On a robot car built from 8 mm grid blocks, this piece stands on the deck and holds a guard beam beside the circuit boards; two more copies swing aside by hand to open the other edge. From the foot hole, where one 4.8 mm pin holds it, the guard's two pins sit 16 mm up, one straight above and one 32 mm to the side; all pins need 4.9 mm holes with 6.2 x 0.8 mm counterbores, in a layer 8 mm thick, and either face may meet a neighbour. A hand may press down with 10 N on the far end, pupils reuse the piece on the same grid, and 20,000 are needed a year.

The three pin positions ask for an angle: up 16 mm, then 32 mm across. Filling the grid between them gives seven holes, three up and five across with the corner shared, so the piece is useful in other builds too.

It is moulded in ABS, 7.8 mm thick to leave play in its 8 mm layer, and 7.4 mm wide. The mould parts in the middle plane. Both faces are therefore alike, with a counterbore at each end of every hole, and one shape serves left and right.

A 10 N push on the far end gives 10 × 32 = 320 N mm. Through a hole the section modulus is about 46 mm³, so the stress is 7 MPa, low for ABS. Small triangular pockets between the holes thin the solid spots and leave a 2.4 mm web.

The model, in build123d:

```python
"""L beam."""

import math
from functools import cache
from build123d import *

DRAFT = 0.6  # degrees, on moulded walls
LEAN = math.tan(math.radians(DRAFT))
PITCH = 8
BEAM_T = 7.8
BEAM_W = 7.4
HOLE_D, SINK_D, SINK_DEEP = 4.9, 6.2, 0.8
CROSS_D, CROSS_ARM = 4.8, 1.8
NOTCH_W, NOTCH_FROM, NOTCH_TO, NOTCH_WEB = 2.2, 0.6, 2.7, 2.4


def turned(*outline):
    """A solid of revolution about z from (radius, z) corners; a third number rounds that corner."""
    with BuildPart() as part:
        with BuildSketch(Plane.XZ) as profile:
            Polygon(*[corner[:2] for corner in outline], align=None)
            for r, z, radius in (corner for corner in outline if len(corner) > 2):
                fillet(profile.vertices().sort_by_distance((r, z, 0))[0], radius)
        revolve(axis=Axis.Z)
    return part.part


@cache
def pin_hole(thick=BEAM_T):
    """A pin hole along z, narrowest in its middle and counterbored at both ends; in a thin plate, at +z only."""
    def half(end):
        step = end - SINK_DEEP
        return [(HOLE_D / 2 + step * LEAN, step), (SINK_D / 2 - SINK_DEEP * LEAN, step), (SINK_D / 2, end), (0, end)]

    return turned(*[(r, -z) for r, z in half(BEAM_T / 2)[::-1]], (HOLE_D / 2, 0), *half(thick / 2))


@cache
def cross_hole(thick=BEAM_T):
    """An axle hole along z, narrowest in its middle."""
    with BuildPart() as part:
        for turn in (0, 90):
            with BuildSketch():
                Rectangle(CROSS_D, CROSS_ARM, rotation=turn)
            extrude(amount=thick / 2, both=True, taper=-DRAFT)
    return part.part


@cache
def notch():
    """The pair of triangular pockets that lightens a beam between two holes."""
    with BuildPart() as part:
        with BuildSketch(Plane.XY.offset(BEAM_T / 2)):
            Polygon((0.3, NOTCH_FROM), (NOTCH_W / 2, NOTCH_TO), (-NOTCH_W / 2, NOTCH_TO), (-0.3, NOTCH_FROM), align=None)
        extrude(amount=-(BEAM_T - NOTCH_WEB) / 2, taper=DRAFT)
        mirror(about=Plane.XY)
    return part.part


def beam(corners, holes, crosses=()):
    """A beam through its corners, parted in its middle plane."""
    corners = [Vector(c) for c in corners]
    row = sorted([Vector(h) for h in (*holes, *crosses)], key=lambda h: (h - corners[0]).length)
    with BuildPart() as part:
        for a, b in zip(corners, corners[1:]):
            with BuildSketch():
                SlotCenterPoint((a + b) / 2, b, BEAM_W)
            extrude(amount=BEAM_T / 2, both=True, taper=DRAFT)
        with Locations(*holes):
            add(pin_hole(), mode=Mode.SUBTRACT)
        for spot in crosses:
            a, b = corners[:2] if (Vector(spot) - corners[0]).length < 1 else corners[-2:]
            add(cross_hole().moved(Plane(spot, x_dir=b - a).location), mode=Mode.SUBTRACT)
        with Locations(*[Plane((a + b) / 2, x_dir=(b - a) * (-1) ** k) for k, (a, b) in enumerate(zip(row, row[1:]))]):
            add(notch(), mode=Mode.SUBTRACT)
    return part.part


@cache
def make_l_beam():
    """3 x 5 holes; the origin is the end hole of the short arm."""
    holes = [(0, 0), (0, PITCH)] + [(-k * PITCH, 2 * PITCH) for k in range(5)]
    return beam([holes[0], holes[2], holes[-1]], holes)


result = make_l_beam()
```
